A walking robot carries its battery in an open-fronted case behind the body. This part shuts that case and ties it to the chest. Heights are from the base's top, widths from the centre line.
- Case: its rim is 72.6 mm wide, with walls 1.3 mm thick, and runs from 6 to 39.5 mm up. It takes 2 mm tapping screws 39 mm either side, at 10 and 30.5 mm.
- Its two tongues, 2.6 x 10.6 mm and 2.7 mm long, point forward 43.2 mm either side, 21.2 mm up.
- Two M3 spacers come from the chest, 35.5 mm either side, 21.2 mm up. The case's walls lie right behind them.
- The base is 3 mm thick and may be slotted on the centre line. An M3 screw on that line, 6 mm behind this part, holds the case down to the base.
- A press on the robot's front pushes 10 N back through each spacer.
- Needed: 400 a year.

I make the lid a flat plate of 3 mm MDF, cut by laser: 93 x 34 mm, so that it covers the rim and reaches past the tongues. These enter slots of 3 x 11 mm, which locate the case before any screw is in. Four 2.2 mm holes pass the tapping screws.

The spacer screws come from the case's side, where its walls cross their heads. Their countersinks are therefore opened up so that the heads lie 0.3 mm below the face, and the rim still closes flat. The 10 N from each spacer runs almost straight into the case's wall, so the plate hardly bends.

A tenon 10 mm wide drops 2.5 mm into the base and fixes the lower edge. It ends 0.5 mm short of the base's underside, and its tip has 0.6 mm chamfers to lead it in.

The model, in OpenSCAD:

```openscad
// Rear plate. About the middle of the base's top. It is the battery case's lid.

$fn = 96;

SHEET = 3;                                  // MDF, painted red before it is cut
M3_HOLE = 3.2;
M2_HOLE = 2.2;
SPACER_X = 35.5;
SPACER_Z = 21.2;
REAR_W = 93;
REAR_H = 34;
REAR_R = 2;
REAR_Z = 6;
END_SLOT_X = 43.2;                          // take the battery case's tongues
END_SLOT_W = 3;
END_SLOT_H = 11;
STRUT_W = 10;                               // the rear plate's tenon in the base
TENON_L = 2.5;
TENON_LEAD = 0.6;
CASE_SCREW_X = 39;
CASE_SCREW_Z = [10, 30.5];
CSK_D = 6.72;
CSK_SUNK = 0.3;
LEFT = -1;                                  // as seen from the case's side
RIGHT = 1;
SIDES = [LEFT, RIGHT];
eps = 0.01;

module tenon() {
    polygon([
        [-STRUT_W / 2 + TENON_LEAD, -TENON_L],
        [STRUT_W / 2 - TENON_LEAD, -TENON_L],
        [STRUT_W / 2, -TENON_L + TENON_LEAD],
        [STRUT_W / 2, REAR_Z + eps],
        [-STRUT_W / 2, REAR_Z + eps],
        [-STRUT_W / 2, -TENON_L + TENON_LEAD]
    ]);
}

module plan() {
    difference() {
        translate([-REAR_W / 2, REAR_Z])
            offset(r = REAR_R) offset(delta = -REAR_R)
                square([REAR_W, REAR_H]);
        for (s = SIDES)
            translate([s * END_SLOT_X, SPACER_Z])
                square([END_SLOT_W, END_SLOT_H], center = true);
    }
    tenon();
}

// 90 degree countersink, open at the top of the sheet
module countersunk_hole() {
    r = M3_HOLE / 2;
    csk_r = CSK_D / 2 + CSK_SUNK;
    translate([0, 0, -eps])
        cylinder(r = r, h = SHEET + 2 * eps);
    translate([0, 0, SHEET - (csk_r - r)])
        cylinder(r1 = r, r2 = csk_r + eps, h = csk_r - r + eps);
}

difference() {
    linear_extrude(SHEET) plan();
    for (s = SIDES, z = CASE_SCREW_Z)
        translate([s * CASE_SCREW_X, z, -eps])
            cylinder(d = M2_HOLE, h = SHEET + 2 * eps);
    for (s = SIDES)                         // clear of the case's rim
        translate([s * SPACER_X, SPACER_Z, 0])
            countersunk_hole();
}
```
